We need 2100 a year of a beam that carries the table of a sheet router across its bed. Take the bed's centreline and top plane as datum. The beam spans between two steel side tubes whose inner faces are at 615 mm left and right, and which reach from the top plane to 160 mm below it. Three lengthwise tubes, 60 mm wide, rest on it at -330, 0 and +330 mm, with their undersides 40 mm below the top plane. Nothing may hang lower than the side tubes, because an electrical cabinet fits there. The worst share of a stack of sheets is 1500 N, which may act at mid-span, and the sag should stay under 0.3 mm. Everything is welded and then painted.

Sag decides this part, so the height between the lengthwise tubes and the cabinet is worth using. There is 120 mm, and a 100 x 50 x 4 tube in S235 set on edge fits with 20 mm left. With 1500 N at mid-span it sags 1500 x 1230³/(48 x 210000 x 1.34×10⁶) = 0.21 mm. An 80 x 50 x 4 tube would sag 0.36 mm and miss the limit. Stress is only 17 MPa.

The tube is sawn square to 1230 mm and butts between the side tubes. The lengthwise tubes lie on its flat top, so nothing is notched.

The end welds seal it, so one 6.6 mm vent is drilled in the middle of the underside. That is the only hole, which suits 2100 pieces a year.

The model, in build123d:

```python
"""Cross member. x runs across the bed; the origin is the middle of the tube, on the bed's centreline and 90 mm below its top plane."""

from build123d import *

Z = Vector(0, 0, 1)
BED_HALF = 695
SIDE_TUBE = (80, 160, 5, 8)
CROSS_TUBE = (50, 100, 4, 8)
VENT_D = 6.6


def on(point, out=Z, along=None):
    """A place on a face: its z points out of the work."""
    return Location(Plane(origin=point, x_dir=along, z_dir=out))


def bore(places, d, depth):
    with Locations(*places):
        Cylinder(d / 2, depth, align=(Align.CENTER, Align.CENTER, Align.MAX), mode=Mode.SUBTRACT)


def tube(section, plane, length):
    """A hollow section along the plane's normal, centred on the plane."""
    w, h, wall, r = section
    with BuildSketch(plane) as sketch:
        RectangleRounded(w, h, r)
        RectangleRounded(w - 2 * wall, h - 2 * wall, r - wall, mode=Mode.SUBTRACT)
    extrude(sketch.sketch, amount=length / 2, both=True)


section = CROSS_TUBE
length = 2 * (BED_HALF - SIDE_TUBE[0])

with BuildPart() as part:
    tube(section, Plane.YZ, length)
    bore([on((0, 0, -section[1] / 2), -Z)], VENT_D, section[2])

result = part.part
```
